The hollow lower arm of a robot has a long plastic cover, and the joint must keep out splashed coolant (IP54). Design the seal.

The arm's flat face is bounded by a 100 mm radius about the origin and a 78 mm radius about (0, 475). On each side two hollow arcs join them: radius 400 about (±461, 240) and radius 90 about (±141, 378), with straight tangents from each arc to the next. The face has two openings. One runs round circles of radius 64 at the origin and 44 at (0, 135), the other round 33 at (0, 358) and 44 at (0, 475).

The cover's rim is 3 mm wide and starts 1 mm inside the arm's edge. Five feet, 17.5 mm in diameter, hold it 2 mm off the face, at (±54, -54), (0, 200), (0, 305) and (0, 531). An M5 button screw passes through each foot in a 6.6 mm hole. The cover is taken off for service. We build 1,500 arms a year.

The feet set a gap of 2 mm, so the seal only has to be soft and thicker than that. Closed-cell foam of 3 mm is squeezed by a third. It follows the moulded rim without bending it, and it doesn't soak up coolant.

The strip keeps 1.5 mm inside the arm's edge, so it doesn't show or get rubbed off. It is 7 mm wide. The rim presses on its outer 2.5 mm, and the rest is there for the adhesive and for a moulding that sits a little off. Its inner edge lies 8.5 mm from the arm's edge, clear of all five feet and of both openings, so the ring is unbroken and needs no screw holes. But the five screws are then inside the ring, where the strip can't keep coolant from creeping under their heads: a 9.5 mm head covers only 1.45 mm of bare plastic round its 6.6 mm hole. So each head is bedded in neutral-cure silicone: a bead is laid round the hole, and the screw is tightened until the foot sits on the arm's face and silicone has squeezed out all round the head. That closes the way to the hole and to the thread below it. The silicone gets a day to cure before the arm meets coolant. Whenever the cover has been off, the old silicone is peeled away and a fresh bead laid.

A steel-rule die cuts it from sheet in one stroke. The adhesive back holds it on the arm when the cover comes off.

The part in CadQuery (millimetres):

```python
"""Arm cover gasket."""

import math
import cadquery as cq


def polar(radius, angle, about=(0, 0)):
    return about[0] + radius * math.cos(math.radians(angle)), about[1] + radius * math.sin(math.radians(angle))


def heading(a, b):
    return math.degrees(math.atan2(b[1] - a[1], b[0] - a[0]))


def grown(circles, by):
    return [(x, y, r + by) for x, y, r in circles]


def outline(circles):
    """The closed line of tangents and arcs drawn round the circles."""
    following = circles[1:] + circles[:1]
    normals = [heading(a, b) - math.degrees(math.acos((a[2] - b[2]) / math.dist(a[:2], b[:2]))) for a, b in zip(circles, following)]
    line = cq.Workplane("XY").moveTo(*polar(circles[-1][2], normals[-1], circles[-1]))
    for k, a in enumerate(circles):
        way = math.copysign(1, a[2])
        sweep = way * ((way * (normals[k] - normals[k - 1])) % 360)
        start, middle, end = (polar(a[2], normals[k - 1] + sweep * t, a) for t in (0, 0.5, 1))
        # the first tangent starts where the last arc ends
        line = line.lineTo(*start).threePointArc(middle, end)
    return line.close()


LOWER_ARM = 475
GASKET = 2
FOAM = 1.5
ARM = [(0, 0, 100), (461, 240, -400), (141, 378, -90), (0, LOWER_ARM, 78), (-141, 378, -90), (-461, 240, -400)]


def foam_frame(circles, gap, width=7):
    """A gasket inside an outline, as thick as it is cut."""
    opening = outline(grown(circles, -width)).extrude(FOAM * gap)
    return outline(circles).extrude(FOAM * gap).cut(opening)


gasket = foam_frame(grown(ARM, -1.5), GASKET)  # the cover's screws are inside it, so their heads are bedded in silicone

result = gasket
```
